A 45 g toy quadcopter lands on this shell and carries its battery in it. From the centre at ground level (front +y, mm), the upper shell meets it at z 19, with bosses for 1.4 x 4 screws 24.5 and 49.3 out along each diagonal, arms 11.4 wide at their narrowest, and round ends of radius 7.9 about 7 mm motors at (±41.5, ±41.5), whose lower ends hang at z 9.2 with leads rising inboard; 3 mm lamps lie in the seam at 34. At (12.9, −18.2) a fork in the upper shell grips the board's two 1.6 mm supply leads against this shell at the seam, and 6.6 outboard of each motor the upper shell has a nose 3.9 wide for a guard's screw. The 8.7 g battery, 7 x 20 x 32 plus a plug reaching back to y −20.2, its lower rear edge rebated 1.3 high and 2 deep, slides in from the rear to y 19, under an insulated board at z 17.75; it must stay in at 25 g, come out by finger and have room to swell, in 200,000 craft a year.

At 25 g the battery pulls with 2.1 N, so it needs a catch that a finger can still beat. A tongue cut from the floor, 4.6 mm wide and 10.5 long, carries a 1 mm barb with a 25° ramp. I estimate release at 3 N, to be tested. A 15 mm slot in floor and front wall lets the finger in.

The floor is at z 9, between walls 20.6 mm apart. Three ledges at z 16.4 hold only the battery's edges and nose. Each lies over an opening in the floor, so an ABS moulding with a straight pull needs no slides.

The feet are hollow cups round the motor ends. Three ribs in each stop 0.45 mm below the can, so the seam closes first; the side where the leads rise has none. The screw heads sink into wells with a 1 mm floor, which leaves 3 mm of screw for the bosses above. Lips 1 mm high along the arms locate the upper shell.

The model, in build123d:

```python
"""Lower shell."""

import copy
import functools
import math
from build123d import *

ROTOR_XY = 41.5
ARM = ROTOR_XY * math.sqrt(2)  # centre to motor axis
ARM_ANGLES = (45, 135, 225, 315)  # front right, front left, rear left, rear right
SPINS = [1, -1, 1, -1]  # 1: anticlockwise from above
SEAM = 19
WALL, LOWER_WALL = 1.0, 1.15
RIB = 0.95
DRAFT, SHUT_OFF = 1.0, 3.0  # of walls, and of openings where the mould's halves shut on each other
ROOT_R = 0.6  # inside corners of the lower shell, half its wall
POD_R, POD_CROWN, POD_KEEL = 7.9, 4.3, 3.3
ARM_ROWS = [
    (8, 22.1, 10.7, 4.6, 0.26),
    (11.5, 18.2, 10.4, 4.6, 0.26),
    (14.8, 14.8, 10.0, 4.6, 0.25),
    (17, 12.9, 9.7, 4.6, 0.24),
    (20, 11.0, 9.1, 4.5, 0.22),
    (24, 9.4, 8.2, 4.4, 0.2),
    (29, 7.9, 7.1, 4.2, 0.21),
    (34, 6.8, 6.2, 4.0, 0.25),
    (39, 6.05, 5.4, 3.8, 0.31),
    (44, 5.7, 4.8, 3.6, 0.4),
    (48, 5.75, 4.5, 3.4, 0.5),
    (51, 6.05, 4.35, POD_KEEL, 0.62),
    (53, 6.5, POD_CROWN, POD_KEEL, 0.75),
    (55, 7.25, POD_CROWN, POD_KEEL, 0.9),
    (57, 7.78, POD_CROWN, POD_KEEL, 0.98),
    (ARM, POD_R, POD_CROWN, POD_KEEL, 1.0),
]
KEEL_FULLNESS = 0.55
POD_BOTTOM = SEAM - POD_KEEL
MOTOR_L = 20
MOTOR_TOP = 29.2
MOTOR_BOTTOM = MOTOR_TOP - MOTOR_L
END_PLAY = 0.45  # under the can: more than can and shells scatter together (0.4), and half of the 0.9 between the propeller's hub and the upper shell's collar round the motor
CUP_R, CUP_Z, TOE_R, TOE_Z, TOE_BALL = 5.3, 9.3, 3.2, 6.4, 2.8
LEDGE_R = 2.6  # inner end of the ribs under the motor
CLEAR_D = 1.6
WELL_D, WELL_FLOOR = 3.1, 1.0
SHELL_SCREWS = (24.5, 49.3)
LIP_FROM, LIP_TO, LIP_HIGH, LIP_PLAY = 29, 48, 1.0, 0.35  # play at the seam; the arched wall leaves about 0.25 of it at the lip's top
LAMP_AT = 34
LAMP_D = 3.0
LAMP_FLANGE_T = 1.0
LAMP_SEAT_W = 5.2
LAMP_PLAY = 0.12
LAMP_WINDOW = (LAMP_AT + 5, 3.4, 2.0)  # centre along the arm, length, width
DOTS, DOT_D, DOT_HIGH, DOT_PITCH = {1: 1, -1: 2}, 1.3, 0.35, 2.4  # their number, by spin
ARM_DOT_AT = 42.8
CRADLE_HALF, CRADLE_REAR, CRADLE_FRONT, FLOOR = 13.1, -25.5, 20.4, 9  # at the seam; the mouth's face leans 3 degrees from there
FLOOR_REAR, LUG_IN, LUG_Z, LUG_BACK = -20.5, 7.1, 6.3, -19.6
POCKET_W, POCKET_L = 4, 3.6  # in each lug
FLOOR_SLOT_W, FLOOR_SLOT_REAR, RIDGE_W, RIDGE_HIGH = 6.6, -17.7, 7.2, 0.8
PIP_AT, PIP_R, PIP_HIGH = (4.6, -15.8), 0.9, 0.3
WINDOW_IN, WINDOW_OUT, WINDOW_REAR, WINDOW_FRONT = 6.4, 10.6, -13.5, -1.5  # the floor's side windows
WINDOW_RAMP = 0.7
UNDERSIDE = FLOOR - LOWER_WALL
CELL_T = 7
CELL_W = 20
CELL_REAR, CELL_PLAY = -11, 0.3
BAY_HALF, FUNNEL_END = 11.7, -12  # from the floor's edge the walls close in at 10 degrees, and run on as the cell's guides
ROOF_Z, ROOF_T, ROOF_LEAD, ROOF_FRONT = FLOOR + CELL_T + 0.4, 1.1, 0.5, 15.8  # ledges over the cell's edges and nose; its middle is free to swell
SIDE_LEDGE, LEDGE_INSET = (FUNNEL_END, WINDOW_FRONT - 2.2), 0.6  # rear and front end; each ledge is so much narrower than the opening under it
THUMB_W, THUMB_REAR, THUMB_TOP = 15, 3.5, 13.5  # slot in floor and front wall, through which a finger pushes the cell 15 back
CATCH_W, CATCH_ROOT, CATCH_TIP = 4.6, -4.5, CELL_REAR - 4  # the floor's spring tongue, 4 N/mm at its barb
CATCH_HIGH, CATCH_ANGLE = 1.0, 25  # the barb gives 0.6, and lets go at 3 N, 35 times the cell's weight
RELIEF_AT = Location((12.9, -18.2), 35)
RELIEF_W = 3.1
GUARD_SCREW_R = 6.6
EYE_D = 3.9
UP = (Align.CENTER, Align.CENTER, Align.MIN)
LEAN, SHUT = math.tan(math.radians(DRAFT)), math.tan(math.radians(SHUT_OFF))


def four(arm):
    """A separate copy at each arm's angle."""
    return [Rot(0, 0, angle) * copy.deepcopy(arm) for angle in ARM_ANGLES]


def arch(half, high, full):
    """Control points of half an arm section, from the seam to the crown."""
    ellipse, flat = [(1, 0), (0.985, 0.41), (0.78, 0.78), (0.41, 1), (0, 1)], [(1, 0), (0.985, 0.7), (0.97, 1), (0.8, 1), (0, 1)]
    return [(half * (a + (c - a) * full), SEAM + high * (b + (d - b) * full)) for (a, b), (c, d) in zip(ellipse, flat)]


def arm_rows(side, wall):
    """Sections of the upper (side 1) or lower (side -1) shell, a wall inside its skin."""
    rows = []
    for k, (along, half, crown, keel, full) in enumerate(ARM_ROWS):
        before, after = ARM_ROWS[max(k - 1, 0)], ARM_ROWS[min(k + 1, len(ARM_ROWS) - 1)]
        flare = (after[1] - before[1]) / (after[0] - before[0])
        high, full = (crown - wall, full) if side > 0 else (keel - LOWER_WALL * wall / WALL, KEEL_FULLNESS)
        rows.append((along, half - wall * math.hypot(1, flare), side * high, full))
    return rows


@functools.cache
def arm_body(side, wall=0.0):
    """One arm with its round end, mitred to meet its neighbours at the waists."""
    rows = arm_rows(side, wall)
    with BuildPart() as arm:
        for along, *shape in rows:
            with BuildSketch(Plane.YZ.offset(along)):
                with BuildLine():
                    points = arch(*shape)
                    Bezier(*points)
                    Bezier(*[(-y, z) for y, z in reversed(points)])
                    Line((-points[0][0], SEAM), points[0])
                make_face()
        loft()
        with BuildSketch(Plane.YZ.offset(ARM)):
            with BuildLine():
                Bezier(*points)
                Polyline(points[-1], (0, SEAM), points[0])
            make_face()
        revolve(axis=Axis((ARM, 0, 0), (0, 0, -1)), revolution_arc=180)
        for way in (1, -1):
            split(bisect_by=Plane((0, 0, 0), z_dir=(1, way, 0)))
    return arm.part


def turned(*outline):
    """A body turned about z from (radius, z) corners; a pair of points is an arc through the first to the second."""
    with BuildPart(mode=Mode.PRIVATE) as body:
        with BuildSketch(Plane.XZ):
            with BuildLine():
                here = outline[0]
                for step in (*outline[1:], outline[0]):
                    if isinstance(step[0], tuple):
                        ThreePointArc(here, *step)
                        here = step[1]
                    else:
                        Line(here, step)
                        here = step
            make_face()
        revolve(axis=Axis.Z)
    return body.part


def cap(radius, base, apex):
    """The arc of a spherical cap for turned(), from its rim to the axis."""
    rise = apex - base
    ball = (radius**2 + rise**2) / (2 * rise)
    half = math.atan2(abs(rise), radius)
    return ((abs(ball) * math.sin(half), apex - ball * (1 - math.cos(half))), (0, apex))


def drafted(length, width, z0, z1, lean=LEAN):
    """A block that is length x width at z0 and tapers toward z1."""
    less = 2 * lean * abs(z1 - z0)
    with BuildPart(mode=Mode.PRIVATE) as block:
        for z, off in ((z0, 0), (z1, less)):
            with BuildSketch(Plane.XY.offset(z)):
                Rectangle(length - off, width - off)
        loft(ruled=True)
    return block.part


def rib(length, width, tip, root, lean=LEAN):
    """A rib that is length x width at its tip and thickens toward its root."""
    more = 2 * lean * abs(root - tip)
    return drafted(length + more, width + more, root, tip, lean)


def boss(d, tip, root):
    return turned((0, tip), (d / 2, tip), (d / 2 + LEAN * abs(root - tip), root), (0, root))


def lamp_seat(side):
    """Two ribs of one shell that hold a lamp by its flange."""
    with BuildPart(mode=Mode.PRIVATE) as seat:
        with Locations((LAMP_AT - RIB / 2 - LAMP_PLAY, 0), (LAMP_AT + LAMP_FLANGE_T + RIB / 2 + LAMP_PLAY, 0)):
            add(rib(RIB, LAMP_SEAT_W, SEAM, SEAM + side * 6.5))
        with BuildSketch(Plane.YZ.offset(LAMP_AT + LAMP_FLANGE_T / 2)):
            with Locations((0, SEAM)):
                Circle(LAMP_D / 2 + LAMP_PLAY)
        extrude(amount=3, mode=Mode.SUBTRACT)
        with Locations((LAMP_AT - 1, 0, SEAM)):
            Box(3, LAMP_D + 0.5, 0.5 + 2 * LAMP_PLAY, mode=Mode.SUBTRACT)
    return seat.part


def cradle_body(mouth, bay, rear, front, low):
    """The cradle from the seam down to low, by its half widths and ends at the seam: wide at the mouth, and funnelled to the bay."""
    with BuildPart(mode=Mode.PRIVATE) as cradle:
        for z in (SEAM, low):
            less = LEAN * (SEAM - z)
            right = [(mouth - less, rear + less), (mouth - less, FLOOR_REAR), (bay - less, FUNNEL_END), (bay - less, front - less)]
            with BuildSketch(Plane.XY.offset(z)):
                Polygon(*right, *mirrored(right[::-1], (-1, 1)), align=None)
        loft(ruled=True)
    return cradle.part


@functools.cache
def lower_skin():
    """The lower shell as a solid body, with all that is formed from outside."""
    with BuildPart() as arm:
        add(arm_body(-1))
        with Locations((ARM, 0)):
            add(turned((0, SEAM - 1), (CUP_R + 0.05, SEAM - 1), (CUP_R - 0.2, CUP_Z), ((CUP_R - 0.55, CUP_Z - 1.5), (TOE_R + 0.6, TOE_Z)), (TOE_R, TOE_Z), (TOE_R - 0.15, TOE_BALL), cap(TOE_R - 0.15, TOE_BALL, 0)))
        with Locations((ARM + GUARD_SCREW_R, 0)):  # the pod's nose
            add(turned((0, SEAM), (EYE_D / 2 + 0.05, SEAM), (EYE_D / 2, SEAM - 0.6), cap(EYE_D / 2, SEAM - 0.6, SEAM - 2.2)))
        with Locations(*[(along, 0) for along in SHELL_SCREWS]):  # wells for the screw heads
            add(boss(WELL_D, SEAM - WELL_FLOOR, FLOOR), mode=Mode.SUBTRACT)
            Cylinder(CLEAR_D / 2, SEAM, align=UP, mode=Mode.SUBTRACT)
    with BuildPart() as skin:
        add(four(arm.part))
        add(cradle_body(CRADLE_HALF, BAY_HALF, CRADLE_REAR - 2, CRADLE_FRONT, LUG_Z))
        fillet(skin.edges(Select.NEW), ROOT_R)  # where the cradle hangs from the body
        with Locations((0, CRADLE_REAR - 2)):  # the mouth's face
            add(rib(2 * (CRADLE_HALF + ROOT_R), 4, SEAM, LUG_Z, SHUT), mode=Mode.SUBTRACT)
        with Locations((0, LUG_BACK + CRADLE_FRONT + 2)):  # the floor lies higher than the lugs
            add(drafted(4 * CRADLE_HALF, 2 * (CRADLE_FRONT + 2), LUG_Z, UNDERSIDE), mode=Mode.SUBTRACT)
        with Locations((0, FLOOR_REAR - 6)):  # gap between the lugs
            add(drafted(2 * LUG_IN, 12, LUG_Z, SEAM, SHUT), mode=Mode.SUBTRACT)
        with Locations((0, LUG_BACK)):
            add(drafted(2 * LUG_IN, 8, LUG_Z, UNDERSIDE, SHUT), mode=Mode.SUBTRACT)
        with Locations((0, FLOOR_REAR + 0.9)):  # ridge under the floor's edge
            add(drafted(RIDGE_W, 1.2, UNDERSIDE, UNDERSIDE - RIDGE_HIGH))
        with Locations(*[Rot(0, 0, angle) * Pos(ARM_DOT_AT + k * DOT_PITCH, 0) for angle, spin in zip(ARM_ANGLES, SPINS) for k in range(DOTS[spin])]):
            add(boss(DOT_D, POD_BOTTOM - 0.3 - DOT_HIGH, POD_BOTTOM))
        add(lower_windows(), mode=Mode.SUBTRACT)
    return skin.part


def lower_windows():
    """The floor's side windows and its slot, which runs on in two slits beside the spring tongue."""
    top, thumb_front = ROOF_Z + ROOF_LEAD, CRADLE_FRONT - 0.7
    with BuildPart(mode=Mode.PRIVATE) as windows:
        with BuildSketch(Plane.XY.offset(UNDERSIDE)):
            with Locations((0, CATCH_ROOT)):
                Rectangle(FLOOR_SLOT_W, CATCH_ROOT - FLOOR_SLOT_REAR, align=(Align.CENTER, Align.MAX))
                Rectangle(CATCH_W, CATCH_ROOT - CATCH_TIP, align=(Align.CENTER, Align.MAX), mode=Mode.SUBTRACT)
        extrude(amount=LOWER_WALL, dir=(0, 0, 1))
        for z in (UNDERSIDE, top):  # their outer side lies in the bay's wall, and runs out of it by a ramp
            shut = SHUT * (z - UNDERSIDE)
            inner, outer, rear, front = WINDOW_IN + shut, WINDOW_OUT - LEAN * (z - UNDERSIDE), WINDOW_REAR + shut, WINDOW_FRONT - shut
            with BuildSketch(Plane.XY.offset(z)):
                Polygon((inner, rear), (outer + WINDOW_RAMP / 2, rear), (outer, FUNNEL_END), (outer, front - WINDOW_RAMP - shut), (outer - (WINDOW_RAMP + shut) / 2, front), (inner, front), align=None)
        loft(ruled=True)
        mirror(about=Plane.YZ)
        with Locations((0, (THUMB_REAR + thumb_front) / 2)):
            add(drafted(THUMB_W, thumb_front - THUMB_REAR, UNDERSIDE, top, SHUT))
        with Locations((0, CRADLE_FRONT - 1)):
            add(drafted(THUMB_W, 4, UNDERSIDE, THUMB_TOP, SHUT))
        add(roof_ledges(), mode=Mode.SUBTRACT)
        with PolarLocations(LAMP_WINDOW[0], len(ARM_ANGLES), ARM_ANGLES[0]):
            add(drafted(*LAMP_WINDOW[1:], POD_BOTTOM - 1, POD_BOTTOM + 1))
    return windows.part


def roof_ledges():
    """Three ledges, each over an opening of the floor and ramped toward the mouth, that hold the cell down and off the board."""
    with BuildPart(mode=Mode.PRIVATE) as ledges:
        for (rear, front), start, end in ((SIDE_LEDGE, WINDOW_IN + LEDGE_INSET, BAY_HALF - 0.2), ((ROOF_FRONT, CRADLE_FRONT - 0.2), 0, THUMB_W / 2 - LEDGE_INSET)):
            with BuildSketch(Plane.YZ.offset(start)):
                Polygon((rear, ROOF_Z + ROOF_LEAD), (rear + 4 * ROOF_LEAD, ROOF_Z), (front, ROOF_Z), (front, ROOF_Z + ROOF_T), (rear, ROOF_Z + ROOF_T), align=None)
            extrude(amount=end - start, dir=(1, 0, 0))
        mirror(about=Plane.YZ)
    return ledges.part


@functools.cache
def lower_room():
    """The hollow of the lower shell and its cradle, with bosses, ribs, ledges and the catch left standing."""
    cup = CUP_R - WALL
    with BuildPart() as foot:
        add(turned((0, SEAM - 1), (cup + 1.6, SEAM - 1), (cup, SEAM - 2.6), (cup - 0.15, CUP_Z), (cup - 0.4, CUP_Z - 1.1), (TOE_R + 0.1, TOE_Z + WALL), (TOE_R - WALL, TOE_Z + WALL - 0.3),
                   (TOE_R - WALL - 0.15, TOE_BALL), cap(TOE_R - WALL - 0.15, TOE_BALL, WALL)))
        with PolarLocations(LEDGE_R + 1.5, 3, -90, 270):  # ledges under the motor's rim; the side where its leads rise has none
            add(rib(3, RIB, MOTOR_BOTTOM - END_PLAY, TOE_Z), mode=Mode.SUBTRACT)
    with BuildPart() as arm:
        add(arm_body(-1, WALL))
        with Locations(*[(along, 0) for along in SHELL_SCREWS]):
            add(boss(WELL_D + 2 * RIB, SEAM, FLOOR), mode=Mode.SUBTRACT)
        fillet([edge for edge in arm.edges(Select.NEW) if edge.bounding_box().max.Z < SEAM - WELL_FLOOR], ROOT_R)  # the bosses' roots
        with Locations((ARM, 0)):
            add(foot.part)
        add(lamp_seat(-1), mode=Mode.SUBTRACT)
    crest, wall_root = CELL_REAR - CATCH_HIGH / math.tan(math.radians(CATCH_ANGLE)), ROOF_Z - 2.5
    with BuildPart() as room:
        add(cradle_body(CRADLE_HALF - LOWER_WALL, CELL_W / 2 + CELL_PLAY + LEAN * (SEAM - FLOOR), CRADLE_REAR - 4, CRADLE_FRONT - LOWER_WALL, FLOOR))
        fillet(room.edges().group_by(Axis.Z)[0], ROOT_R)  # between the floor and the walls
        add(four(arm.part))
        add(drafted(2 * BAY_HALF, 3, SEAM, SEAM - ARM_ROWS[0][3] + LOWER_WALL + 0.2))  # between the arms' roots
        with Locations(*[(way * (CRADLE_HALF - LOWER_WALL - POCKET_W / 2), FLOOR_REAR - POCKET_L / 2) for way in (1, -1)]):  # the lugs are sunk, flush with the walls
            add(drafted(POCKET_W, POCKET_L, SEAM, LUG_Z + WALL))
        add(roof_ledges(), mode=Mode.SUBTRACT)
        with Locations(*[(way * (BAY_HALF - 0.2 - 0.7), sum(SIDE_LEDGE) / 2, wall_root) for way in (1, -1)]):  # the walls rise to the ledges
            Box(1.4, SIDE_LEDGE[1] - SIDE_LEDGE[0], ROOF_Z + ROOF_T - wall_root, align=UP, mode=Mode.SUBTRACT)
        with Locations((0, CRADLE_FRONT - 0.2 - 0.7, wall_root)):
            Box(THUMB_W - 2 * LEDGE_INSET, 1.4, ROOF_Z + ROOF_T - wall_root, align=UP, mode=Mode.SUBTRACT)
        with Locations(RELIEF_AT):  # the cord grip's anvil
            add(rib(RIB, RELIEF_W + RIB, SEAM, FLOOR), mode=Mode.SUBTRACT)
        with Locations(PIP_AT, *mirrored([PIP_AT], (-1, 1))):  # pips beside the slot
            add(turned((0, FLOOR), (PIP_R, FLOOR), cap(PIP_R, FLOOR, FLOOR + PIP_HIGH)), mode=Mode.SUBTRACT)
        with BuildSketch(Plane.YZ):  # barb behind the cell, ramped both ways
            Polygon((CELL_REAR, FLOOR), (crest, FLOOR + CATCH_HIGH), (crest - 0.2, FLOOR + CATCH_HIGH), (CATCH_TIP, FLOOR), align=None)
        extrude(amount=CATCH_W / 2, both=True, mode=Mode.SUBTRACT)
    return room.part


@functools.cache
def lips():
    """Lips along the lower shell's arms that locate the upper shell."""
    edge = [(along, half) for along, half, *_ in arm_rows(1, WALL) if LIP_FROM <= along <= LIP_TO]
    with BuildPart() as pair:
        for out, z0, z1 in ((0.25, SEAM - 5, SEAM), (-LIP_PLAY, SEAM, SEAM + LIP_HIGH)):
            with BuildSketch(Plane.XY.offset(z0)):
                with BuildLine():
                    outer = Spline(*[(x, y + out) for x, y in edge])
                    inner = Spline(*[(x, y - LIP_PLAY - RIB) for x, y in edge])
                    Line(outer @ 0, inner @ 0)
                    Line(outer @ 1, inner @ 1)
                make_face()
            extrude(amount=z1 - z0, dir=(0, 0, 1))
            if z0 < SEAM:  # its root ends in the wall
                add(arm_body(-1, WALL / 2), mode=Mode.INTERSECT)
        mirror(about=Plane.XZ)
    with BuildPart() as all_lips:
        add(four(pair.part))
    return all_lips.part


def mirrored(points, quadrant):
    return [(quadrant[0] * x, quadrant[1] * y, *rest) for x, y, *rest in points]


with BuildPart() as shell:
    add(lower_skin())
    add(lower_room(), mode=Mode.SUBTRACT)
    add(lips())

result = shell.part
```
